A cable earthing switch swings pairs of conductors through 90° onto fixed contacts; this is one conductor of a pair, the same for both sides. Distances are from the shaft's axis.

The pair is bolted to a 7.94 mm hub plate by M6 bolts at 80 and 98 mm. The hub's round part ends at 18 mm. The fixed contact is a silvered copper tongue, 7.94 mm thick and 25 mm wide, from 239 to 269 mm, where the cable's bar begins. At 228 mm an M6 screw with a 180 N spring squeezes the pair, and a 7.4 mm spacer keeps it apart when open. The pair arrives sideways and may be 1 mm out of line.

It must carry 20 kA for 1 s, with a 50 kA first peak that tries to throw the contact open. The switch works in indoor air. 3,600 a year.

I use a straight copper bar, 25 × 6.35 mm, cut from plate and silvered. At the bolt holes a pair still has 216 mm², so 20 kA is 93 A/mm² for the second.

It runs from 68 to 264 mm: past both hub bolts, over 25 mm of the contact, and 5 mm short of the cable's bar. Three 6.6 mm holes take the bolts and the spring's screw.

Closed, each blade is a beam clamped at the 98 mm bolt and resting on the contact 153 mm further out, with the spring pressing at 130 mm. The contact gets 130² × (3 × 153 − 130) / (2 × 153³) = 0.78 of the 180 N, about 140 N. At the peak, the parallel currents also pull the pair together; I estimate 340 N more against 220 N of repulsion, to be tested.

Both long edges are bevelled on the contact side, 1.8 mm deep at 20°. The open mouth is thus 11 mm wide, enough for a contact 1 mm off. With both edges alike, one piece fits either side.

The model, in build123d:

```python
"""Earthing blade."""

import math
from build123d import *

CRANK = 6.35
CLEAR = {3: 3.4, 4: 4.5, 5: 5.5, 6: 6.6, 8: 9, 10: 11, 12: 13.5}
LEAD_IN, LEAD_IN_ANGLE = 1.8, 20  # the bevel by which a blade rides onto its contact
EARTHER_BOLTS = (-80, -98)
EARTHER_SPRING_U = -228
EARTHING_BLADE_W = 25
EARTHING_BLADE_U = (-264, -68)
WAYS = {"+x": Vector(1, 0, 0), "-x": Vector(-1, 0, 0), "+y": Vector(0, 1, 0), "-y": Vector(0, -1, 0), "+z": Vector(0, 0, 1), "-z": Vector(0, 0, -1)}
CUT = Mode.SUBTRACT


def facing(point, way):
    """The plane at point whose normal is way; its x lies along x, or along y if way does."""
    return Plane(origin=point, x_dir=(0, 1, 0) if way[1] == "x" else (1, 0, 0), z_dir=WAYS[way])


def at(point, way="+z", turn=0):
    return facing(point, way).location * Rot(0, 0, turn)


def middle(span):
    return (span[0] + span[1]) / 2


def size(span):
    return span[1] - span[0]


def holes(points, axis, d, reach=4):
    """Holes along x, y or z that reach to both sides of the points."""
    with Locations(*[at(p, "+" + axis) for p in points]):
        Hole(d / 2, reach)


def pad(plane, sketch, start, end, mode=Mode.ADD):
    extrude(plane.offset(start) * sketch, amount=end - start, dir=plane.z_dir, mode=mode)


def oblong(w, h, r=0):
    with BuildSketch() as outline:
        RectangleRounded(w, h, r) if r else Rectangle(w, h)
    return outline.sketch


def outline(points, r=0):
    with BuildSketch() as shape:
        area = sum(a[0] * b[1] - a[1] * b[0] for a, b in zip(points, [*points[1:], points[0]]))
        Polygon(*(points if area > 0 else points[::-1]), align=None)
        if r:
            fillet(shape.vertices(), r)
    return shape.sketch


def plate(sketch, t, mode=Mode.ADD):
    pad(Plane.XY, sketch, 0, t, mode)


def eyes(points, d):
    """Holes through a flat piece."""
    holes([(*p, 0) for p in points], "z", d, 20)


def long_edges(span, width):
    return [((span[0], -width / 2), (span[1], -width / 2)), ((span[1], width / 2), (span[0], width / 2))]


def lead_ins(edges, faces=(0,)):
    """Bevels a blade's faces at these heights along the edges; the metal lies to their left."""
    slope = math.tan(math.radians(LEAD_IN_ANGLE))
    for start, end in edges:
        along = Vector(end) - Vector(start)
        for z in faces:
            wedge = outline([(-1, z), (LEAD_IN / slope, z), (-1, abs(z - LEAD_IN - slope))])
            pad(Plane(origin=(*start, 0), x_dir=(-along.Y, along.X, 0), z_dir=along), wedge, 0, along.length, CUT)


EARTHING_BLADE_EDGES = long_edges(EARTHING_BLADE_U, EARTHING_BLADE_W)

with BuildPart() as blade:
    plate(Pos(middle(EARTHING_BLADE_U), 0) * oblong(size(EARTHING_BLADE_U), EARTHING_BLADE_W, 6), CRANK)
    eyes([(u, 0) for u in (*EARTHER_BOLTS, EARTHER_SPRING_U)], CLEAR[6])
    lead_ins(EARTHING_BLADE_EDGES)

result = blade.part
```
